The nose closes the front of a small robot's sheet hull and carries a stop that takes the push of its plough. Three are needed a year. x runs back from the hull's front plane, y from the centreline, z up from the ground.

- Side walls: inner faces at y = ±60. Their front edges stand at x = 0 from z = 39 to 62, then slope back to x = 17, z = 21 below. Above, they rise to x = 3, z = 63 and run level to x = 17.
- Each wall has two 3.4 mm holes at x = 11 and 19, z = 50, screwed from outside. The inside is out of reach once the hull is closed.
- Hull floor: 2 mm thick, underside at z = 16, front edge at x = 22. From x = 28 back it has a hatch, 90 mm wide, which is closed last. Deck: underside at z = 68, front edge at x = 17.
- Axle washers lie on the walls inside, up to z = 39 and, when the tracks are tensioned, forward to x = 19.
- The stop sits on the plane x = 0 with M3 screws at y = ±12, z = 49. It brings 33 N, 19 mm ahead of that plane, of which 19 N point straight back.
- Dust and rubble outside.

One strip of 2 mm 5052, laser cut and bent, closes the front between the walls: a sloped top, which rises past their level upper edges, an upright face from z = 39 to 62, and a sloped chin. It ends about 0.5 mm short of the hull's floor and just ahead of the deck. Its slopes, 119.4 mm wide, clear the walls by 0.3 mm a side.

Two tabs, 14 mm high, fold back from the face and lie on the walls. They start at z = 43, which is 4 mm above the axle washers. Over their outsides they measure 120 mm, the full distance between the walls, so they must be bent to 120 mm or up to 0.5 mm less; the screws then draw the walls onto them. Reliefs at the corners let tabs and slopes bend separately.

These reliefs leave four holes beside the walls, 5 mm wide and 6 to 9 mm long, and gaps of up to 4 mm stay between the walls and the ends of top and chin. Over the whole width, slots of 1.1 mm at the deck and 0.5 mm at the floor stay open too, and 0.3 mm along the walls. Left open, all these gaps would let dust and small rubble into the hull. They are therefore shut from inside with foil-backed butyl tape, 20 mm wide, once the deck is on and while the floor's hatch is still open. On the floor the tape has 6 mm to stick to, and is cut off at the hatch's edge. It must be trimmed clear of the axle washers' places, the foremost included: under a washer it would creep, and the axle would come loose. This leaves it only about 2 mm of wall at the chin's lower corners, so there it is pressed into the gap as well.

All screw points are 4.2 mm holes for M3 clinch nuts, since no hand reaches behind them later.

The face alone, 23 mm high, would carry the 19 N as a beam between the walls: 9.5 N x 48 mm over the 12.5 mm³ left beside a nut's hole is 36 MPa. The other 27 N of the push point down and, 19 mm ahead, twist the face with about 510 N mm. Half goes to each tab, where the sheet is 14 mm high: about 15 MPa in shear. 5052-H32 yields at about 190 MPa, so the face holds. The slopes stiffen it further.

The model, in build123d:

```python
"""Nose. Here x = 0 lies 3 mm behind the hull's front plane."""

import math
from build123d import *

SHEET = 2
CLINCH_D = 4.2
LEFT, RIGHT = -1, 1
HULL_HALF, FLOOR_Z, DECK_Z = 62, 16, 68
HULL_INSIDE = HULL_HALF - SHEET
NOSE_X = -3
NOSE_LOW = 39
NOSE_HIGH = 62
CHIN_X = 18
DECK_FRONT = 14
NOSE_SCREWS = [(8, 50), (16, 50)]
PLOUGH_STOP_SCREWS = [(y, 49) for y in (-12, 12)]


def rods(points, way, d, length, mode=Mode.ADD):
    """Cylinders that start at the points and run along way."""
    with Locations(*[Plane(p, z_dir=way) for p in points]):
        Cylinder(d / 2, length, align=(Align.CENTER, Align.CENTER, Align.MIN), mode=mode)


def holes(points, way, d, depth):
    rods(points, way, d, depth, Mode.SUBTRACT)


def outline(points, corner=0):
    """A face from its corners; a third number is that corner's own radius."""
    face = Face(Wire.make_polygon([p[:2] for p in points]))
    face = face if face.normal_at().Z > 0 else Face(Wire.make_polygon([p[:2] for p in points[::-1]]))
    for p in points:
        if radius := p[2] if len(p) > 2 else corner:
            face = face.fillet_2d(radius, [min(face.vertices(), key=lambda v: math.hypot(v.X - p[0], v.Y - p[1]))])
    return face


def folded(points, t):
    """The section of a bent sheet: one face runs through the points, the metal lies on its left."""
    ways = [(Vector(b) - Vector(a)).normalized() for a, b in zip(points, points[1:])]
    near, far = [], []
    for p, a, b in zip(points, [ways[0], *ways], [*ways, ways[-1]]):
        turn, shift = a.cross(b).Z, Vector(-a.Y - b.Y, a.X + b.X) * (t / (1 + a.dot(b)))
        radii = (0, 0) if abs(turn) < 1e-9 else (2 * t, t) if turn > 0 else (t, 2 * t)
        near.append((*p, radii[0]))
        far.append((p[0] + shift.X, p[1] + shift.Y, radii[1]))
    return outline(near + far[::-1])


def along_y(face, y0, y1, mode=Mode.ADD):
    """Extrudes a face that is drawn in x and z."""
    extrude(Plane.XZ.offset(-y0) * face, amount=y1 - y0, dir=(0, 1, 0), mode=mode)


def along_z(face, z0, z1, mode=Mode.ADD):
    extrude(Plane.XY.offset(z0) * face, amount=z1 - z0, dir=(0, 0, 1), mode=mode)


X = Vector(1, 0, 0)
Y = Vector(0, 1, 0)

face_half, tab_half, reach = HULL_INSIDE - 2 * SHEET - 1, 7, NOSE_SCREWS[-1][0] + 5
tab_z = NOSE_SCREWS[0][1]
with BuildPart() as nose:
    along_y(folded([(DECK_FRONT - 1, DECK_Z - 0.5), (NOSE_X, NOSE_HIGH), (NOSE_X, NOSE_LOW), (CHIN_X - 1, FLOOR_Z)], SHEET), -HULL_INSIDE + 0.3, HULL_INSIDE - 0.3)
    for s in (LEFT, RIGHT):                     # corner reliefs, shut with tape from inside
        ends = [(NOSE_X - 1, NOSE_LOW - 4.63), (NOSE_X + 6.64, NOSE_LOW + 2.02), (NOSE_X + 6.64, NOSE_HIGH - 1.6), (NOSE_X + 4.2, NOSE_HIGH + 5.5), (NOSE_X - 1, NOSE_HIGH + 5.5)]
        along_y(outline(ends), *sorted((s * face_half, s * HULL_INSIDE)), Mode.SUBTRACT)
    along_z(folded([(reach, HULL_INSIDE), (NOSE_X, HULL_INSIDE), (NOSE_X, -HULL_INSIDE), (reach, -HULL_INSIDE)], SHEET), tab_z - tab_half, tab_z + tab_half)
    holes([(x, -HULL_INSIDE, z) for x, z in NOSE_SCREWS], Y, CLINCH_D, 2 * HULL_INSIDE)
    holes([(NOSE_X, y, z) for y, z in PLOUGH_STOP_SCREWS], X, CLINCH_D, SHEET)

result = nose.part
```
